Design the lower body of a robot crash protector. Depths count from its seam with the cover.

- Cover: 127.94 mm spigot, 4.04 mm long. Six M6 screws on a 142 mm circle, from 30°, reach 9.5 mm deep. A 4 × 12 mm dowel at 300° on that circle stands 4 mm proud.
- Seat ring: 127 mm flange, 5 mm thick, with its underside at 9 mm, 109.96 mm body below. A like dowel at radius 59.5 mm, 135°, stands 2.5 mm proud.
- Six M8 screws, heads 13 mm, enter from below on a 146 mm circle, from 45°.
- Switch, 8 mm square, at 75°: top at 10.88 mm under a 0.38 mm shim, M3 screws from below at radii 67.5 and 74.5 mm.
- The tool plate can rise to 30 mm depth; its reset tick is at 255°.

The ring pulls down with up to 10.2 kN: 5.7 kN from 5 bar of air within the cover's 120 mm O-ring, and 4.5 kN from a pull on the tool. Keep it light and within 180 mm diameter. 400 a year.

The part is a ring with a ledge, so it is turned from 7075-T6, then milled and anodised. It is 160 mm across, which just covers the 13 mm heads on their 146 mm circle.

A 128 mm cavity, 9 mm deep, takes spigot and flange, and a 110 mm opening centres the seat ring. Spigot and flange add up to 9.04 mm, so the cover clamps the ring by 0.04 mm; the cavity's depth must hold within 0.02 mm. Besides this clamp, the ledge between cavity and opening bears 10.2 kN on about 2,800 mm², or 3.6 MPa.

Six pockets, 15 mm wide and open to the rim, leave 14 mm of metal between screw head and seam. The M6 threads are 11.5 mm deep for 9.5 mm of screw.

The underside lies 27 mm deep at the rim, where a tilted plate rises most, and 28.5 mm at the opening. A 10 mm slot with its roof at 10.5 mm takes the switch and shim. A shallow mark at 255° meets the plate's tick.

The model, in build123d:

```python
"""Housing.

Z = 0 is the seam, and depths below it are negative. Values whose names end in _Z count upward from the tool plate's
lower face instead, 57 mm below the seam.
"""

from math import cos, radians, sin, sqrt, tan
from build123d import *

OUTER_D = 160
PIVOT_Z = 47.4  # centre of the tool plate's tilt
EDGE = 0.3
CHAMFER = 0.5
LEAD_IN = 1
PITCH = {3: 0.5, 6: 1, 8: 1.25, 10: 1.5}
TAP_DRILL = {3: 2.5, 6: 5, 8: 6.8, 10: 8.5}
CLEARANCE = {3: 3.4, 6: 6.6, 8: 9, 10: 11}
DRILL_POINT = 140
REAM_STOCK = 0.2
REAM_RUNOUT = 1
MOUNT_CIRCLE_D = 146
MOUNT_SCREW, MOUNT_SCREWS = 8, 6
MOUNT_ANGLE = 45
SEAM_Z = 57
HOUSING_H = 28.5
HOUSING_RIM_H = 27
OPENING_D = 110  # H7
POCKET_W = 15
POCKET_FLOOR = 14
SILL_ANGLE = 8  # the length of the chamfer where a pocket's floor meets the rim
MARK_ANGLE = 255
MARK_R, MARK_W, MARK_CORNER, MARK_DEPTH = 73, 9, 3, 0.3
CAVITY_D = 128  # H7
CAVITY_DEPTH = 9
COVER_CIRCLE_D = 142
COVER_SCREW = 6
COVER_SCREWS = 6
COVER_SCREW_ANGLE = 30
COVER_THREAD_DEPTH = 11.5
PIN_D, PIN_L, PIN_PROUD, PIN_PRESS = 4, 12, 4, 0.015  # clocking dowels of cover and seat ring
COVER_PIN_ANGLE = 300
BALL_RISE = 1.4  # height of the latch balls' centres over their track on the seat ring
TRACK_Z = PIVOT_Z - BALL_RISE
RING_PIN_R, RING_PIN_ANGLE, RING_PIN_PROUD = 59.5, 135, 2.5  # the opening centres the ring, and this one dowel clocks it
SKIRT_GAP = 0.45
PISTON_Z = TRACK_Z + SKIRT_GAP
SKIRT_BORE = 84
SENSOR_GAP = 0.33  # from the switch's top up to the skirt of the air piston, which it senses
SENSOR_ANGLE = 75
SENSOR_HOLES = (25.5, 32.5)  # from its tip
SENSOR_SCREW = 3
SENSOR_THREAD_DEPTH = 6.5
SHIM_T = 0.38
SENSOR_SLOT_W = 10
SENSOR_FACE_Z = PISTON_Z - SENSOR_GAP
SENSOR_R = SKIRT_BORE / 2
SENSOR_SEAT_Z = SENSOR_FACE_Z + SHIM_T
UP = (Align.CENTER, Align.CENTER, Align.MIN)


def polar(radius, angle, z=0):
    return radius * cos(radians(angle)), radius * sin(radians(angle)), z


def spaced(count, first=0):
    return [first + k * 360 / count for k in range(count)]


def circle_of(diameter, angles, z=0, below=False):
    """Places on a circle about the axis; for features that enter from below, turned over."""
    return [Location(polar(diameter / 2, angle, z), (180 * below, 0, 0)) for angle in angles]


def chamfered(corners):
    """The points of an outline whose corners are (r, z) or (r, z, chamfer)."""
    points = []
    for k, (r, z, *size) in enumerate(corners):
        if not size:
            points.append((r, z))
            continue
        for other in (corners[k - 1], corners[(k + 1) % len(corners)]):
            step = (Vector(*other[:2]) - Vector(r, z)).normalized() * size[0]
            points.append((r + step.X, z + step.Y))
    return points


def half_section(corners):
    with BuildSketch(Plane.XZ) as section:
        Polygon(*chamfered(corners), align=None)
    return section.sketch


def hole_cutter(steps, mouth=EDGE, point=DRILL_POINT):
    """A hole down from z = 0 in steps of (diameter, depth), with a chamfered mouth and the drill's point."""
    first, (last, bottom) = steps[0][0] / 2, steps[-1]
    corners, top = [(0, 0), (first + mouth, 0)], mouth
    for diameter, depth in steps:
        corners += [(diameter / 2, -top), (diameter / 2, -depth)]
        top = depth
    corners.append((0, -bottom - last / 2 * tan(radians(90 - point / 2))))
    with BuildPart() as cutter:
        revolve(half_section(list(dict.fromkeys(corners))), Axis.Z)
    return cutter.part


def drill_depth(thread, depth):
    return depth + 1.6 * PITCH[thread]


def tapped_hole(thread, depth, point=DRILL_POINT):
    return hole_cutter([(thread, depth), (TAP_DRILL[thread], drill_depth(thread, depth))], point=point)


def reamed_hole(diameter, depth, under=0, point=DRILL_POINT):
    return hole_cutter([(diameter - under, depth), (diameter - REAM_STOCK, depth + REAM_RUNOUT)], point=point)


def rim_slot(width, angle):
    """A round-ended slot from the mounting circle out through the rim, with chamfered corners there."""
    centre, side = MOUNT_CIRCLE_D / 2, width / 2
    corner, out = sqrt((OUTER_D / 2) ** 2 - side**2) - CHAMFER, 2 * LEAD_IN
    with BuildSketch() as slot:
        with BuildLine():
            ends = [(centre, side), (corner, side), (corner + out, side + out)]
            Polyline(*ends, *[(x, -y) for x, y in reversed(ends)])
            ThreePointArc((centre, -side), (centre - side, 0), (centre, side))
        make_face()
    return slot.sketch.rotate(Axis.Z, angle)


def slot_mouth(width):
    """What chamfers the mouth of a rim slot: it stands on z = 0, with the slot's centre at the origin."""
    with BuildPart() as cutter:
        with BuildSketch(Plane.XY.offset(-CHAMFER)):
            with Locations((width, 0)):
                SlotCenterToCenter(2 * width, width + 4 * CHAMFER)
        extrude(amount=3 * CHAMFER, taper=45)
    return cutter.part


def pocket_sill():
    """What chamfers the edge between the rim and the floor of a pocket on +X, at z = 0."""
    radius, size = OUTER_D / 2 + CHAMFER, 2 * CHAMFER
    with BuildPart() as cutter:
        revolve(half_section([(radius - size, 0), (radius + size, 0), (radius, size)]), Axis.Z, SILL_ANGLE)
        with PolarLocations(radius, 2, 0, 2 * SILL_ANGLE):
            Cone(size, 0, size, align=UP)
    return cutter.part.rotate(Axis.Z, -SILL_ANGLE / 2)


def underside(radius):
    """The height of the housing's sloping underside."""
    return (radius - OPENING_D / 2) * UNDERSIDE_SLOPE - HOUSING_H


def underside_plane(radius, angle):
    """A plane on that underside, facing into the housing, with its x outward."""
    return Plane(polar(radius, angle, underside(radius)), x_dir=polar(1, angle, UNDERSIDE_SLOPE), z_dir=polar(-UNDERSIDE_SLOPE, angle, 1))


def sensor_screw_places(z):
    return [Location(polar(SENSOR_R + hole, SENSOR_ANGLE, z), (180, 0, 0)) for hole in SENSOR_HOLES]


MOUNT_ANGLES = spaced(MOUNT_SCREWS, MOUNT_ANGLE)
COVER_SCREW_ANGLES = spaced(COVER_SCREWS, COVER_SCREW_ANGLE)
UNDERSIDE_SLOPE = (HOUSING_H - HOUSING_RIM_H) / ((OUTER_D - OPENING_D) / 2)
MARK_PLANE = underside_plane(OPENING_D / 2, MARK_ANGLE)
MARK_L = MARK_R - OPENING_D / 2
HOUSING_SECTION = [
    (OPENING_D / 2, -HOUSING_H, EDGE),
    (OUTER_D / 2, -HOUSING_RIM_H, EDGE),
    (OUTER_D / 2, 0, EDGE),
    (CAVITY_D / 2, 0, CHAMFER),
    (CAVITY_D / 2, -CAVITY_DEPTH),
    (OPENING_D / 2, -CAVITY_DEPTH, CHAMFER),
]

with BuildPart() as housing:
    revolve(half_section(HOUSING_SECTION), Axis.Z)
    # pockets and holes for the mounting screws
    for angle in MOUNT_ANGLES:
        extrude(Plane.XY.offset(-POCKET_FLOOR) * rim_slot(POCKET_W, angle), HOUSING_H, dir=(0, 0, -1), mode=Mode.SUBTRACT)
    with Locations([underside_plane(MOUNT_CIRCLE_D / 2, angle) for angle in MOUNT_ANGLES]):
        add(slot_mouth(POCKET_W), mode=Mode.SUBTRACT)
    with Locations([Location((0, 0, -POCKET_FLOOR), angle) for angle in MOUNT_ANGLES]):
        add(pocket_sill(), mode=Mode.SUBTRACT)
    with Locations(circle_of(MOUNT_CIRCLE_D, MOUNT_ANGLES, -POCKET_FLOOR, below=True)):
        CounterSinkHole(CLEARANCE[MOUNT_SCREW] / 2, CLEARANCE[MOUNT_SCREW] / 2 + EDGE, POCKET_FLOOR, 90)
    # reset mark
    with BuildSketch(MARK_PLANE):
        RectangleRounded(2 * MARK_L, MARK_W, MARK_CORNER)
    extrude(amount=MARK_DEPTH, both=True, mode=Mode.SUBTRACT)
    # threads for the cover, and dowel holes for cover and seat ring
    with Locations(circle_of(COVER_CIRCLE_D, COVER_SCREW_ANGLES)):
        add(tapped_hole(COVER_SCREW, COVER_THREAD_DEPTH), mode=Mode.SUBTRACT)
    with Locations(circle_of(COVER_CIRCLE_D, [COVER_PIN_ANGLE])):
        add(reamed_hole(PIN_D, PIN_L - PIN_PROUD, PIN_PRESS), mode=Mode.SUBTRACT)
    with Locations(polar(RING_PIN_R, RING_PIN_ANGLE, -CAVITY_DEPTH)):
        add(reamed_hole(PIN_D, PIN_L - RING_PIN_PROUD, PIN_PRESS), mode=Mode.SUBTRACT)
    # slot and threads for the switch
    with Locations(Location((0, 0, SENSOR_SEAT_Z - SEAM_Z), SENSOR_ANGLE)):
        Box(OUTER_D, SENSOR_SLOT_W, HOUSING_H, align=(Align.MIN, Align.CENTER, Align.MAX), mode=Mode.SUBTRACT)
    with Locations(sensor_screw_places(SENSOR_SEAT_Z - SEAM_Z)):
        add(tapped_hole(SENSOR_SCREW, SENSOR_THREAD_DEPTH), mode=Mode.SUBTRACT)

result = housing.part
```
